- Keeps one finger of a parallel gripper from tilting. Datum: its pivot on the palm, and its underside there.
- Palm pivot: a fixed sleeve, 3.97 mm in diameter, with 6.6 mm between palm and screw head; the underside runs 0.3 mm above the palm. The palm ends 4.5 mm ahead of the pivot, and from 4.5 mm out its edge slants back by 41 degrees. The link swings 9 to 60 degrees outward from straight ahead, and may hang below the palm's face only beyond that edge.
- Finger pivot: 22.5 mm away, parallel. The finger has a tongue there, 3.6 mm thick, from 0 to 3.6 mm height, with a 7 mm round eye bored 4 mm. Above and below the tongue, the finger is recessed to a radius of 3.8 mm, in which the link's end turns.
- That joint uses a 3 x 16 mm tapping screw and a sleeve, 3.97 x 9.2 mm.
- An equal crank swings parallel to it. With the jaws shut, the crank's line is 6.3 mm to the outer side, and its 7 mm knuckle sits 9.8 mm along from the datum.
- Push or pull: up to 24 N, when the gripper's servo stalls with the jaws nearly shut. Play here shows sixfold at the fingertip.
- 150 a year, and 150 mirrored.

Clearance shapes this link more than its 24 N load, which puts only 1.3 MPa on the 18 mm² beside the palm eye's bore. On the outer side it is hollowed to about 1.1 mm from its centreline, which leaves 1.65 mm to the crank's knuckle when the jaws shut. A straight side, level with the 7 mm eyes, would foul it. The inner side is straight.

The finger end is a fork with 5 mm cheeks and a 4.2 mm gap, so the tongue has 0.3 mm on each face. The sleeve passes through the upper cheek and stands on the lower one, where the tapping screw bites. Tightening therefore clamps the sleeve, and the tongue stays free. The palm end is a plain eye, 6 mm thick.

It is printed solid in PLA, lying on the straight side, so that the fork needs no support. The eye and the upper cheek are reamed to 4 mm, which leaves 0.03 mm on the sleeves.

CAD program (FreeCAD, mm):

```python
"""Far link. Forked round the finger's tongue, and hollowed on its outer side to pass the crank's knuckle."""

import FreeCAD as App
import Part
from FreeCAD import Vector

PLAY = 0.3  # between printed faces that pass each other
PILOT = {1.5: 1.2, 2.2: 1.7, 2.9: 2.3, 3: 2.4}  # for tapping screws
PIVOT_HOLE = 4
GEAR_T = 6
CRANK_L = 22.5
EYE_R = 3.5
WAIST = 1.2
TONGUE_T, CHEEK_T = 3.6, 5
FINGER_T = TONGUE_T + 2 * PLAY + 2 * CHEEK_T

bottom, top = -PLAY - CHEEK_T, FINGER_T - PLAY - CHEEK_T

a = Vector(0, -EYE_R, bottom)
b = Vector(CRANK_L, -EYE_R, bottom)
c = Vector(CRANK_L, EYE_R, bottom)
d = Vector(0, EYE_R, bottom)
edges = [
    Part.LineSegment(a, b),
    Part.Arc(b, Vector(CRANK_L + EYE_R, 0, bottom), c),
    Part.Arc(c, Vector(CRANK_L / 2, WAIST - 0.1, bottom), d),
    Part.Arc(d, Vector(-EYE_R, 0, bottom), a),
]
outline = Part.Face(Part.Wire([e.toShape() for e in edges])).extrude(Vector(0, 0, FINGER_T))

points = [(-4, 0), (8.5, 0), (15, bottom), (27, bottom), (27, top), (15, top), (4, GEAR_T), (-4, GEAR_T), (-4, 0)]
profile = Part.Face(Part.makePolygon([Vector(x, -2 * EYE_R, z) for x, z in points]))
profile = profile.extrude(Vector(0, 4 * EYE_R, 0))

slot = Part.makeBox(
    2 * EYE_R + 2, 4 * EYE_R, TONGUE_T + 2 * PLAY,
    Vector(CRANK_L - EYE_R - 1, -2 * EYE_R, -PLAY),
)

pivot = Part.makeCylinder(PIVOT_HOLE / 2, FINGER_T, Vector(0, 0, bottom))
pilot = Part.makeCylinder(PILOT[3] / 2, FINGER_T, Vector(CRANK_L, 0, bottom))
bore = Part.makeCylinder(PIVOT_HOLE / 2, CHEEK_T + PLAY, Vector(CRANK_L, 0, top - CHEEK_T - PLAY))

result = outline.common(profile).cut(slot).cut(pivot).cut(bore).cut(pilot)
Part.show(result)
```
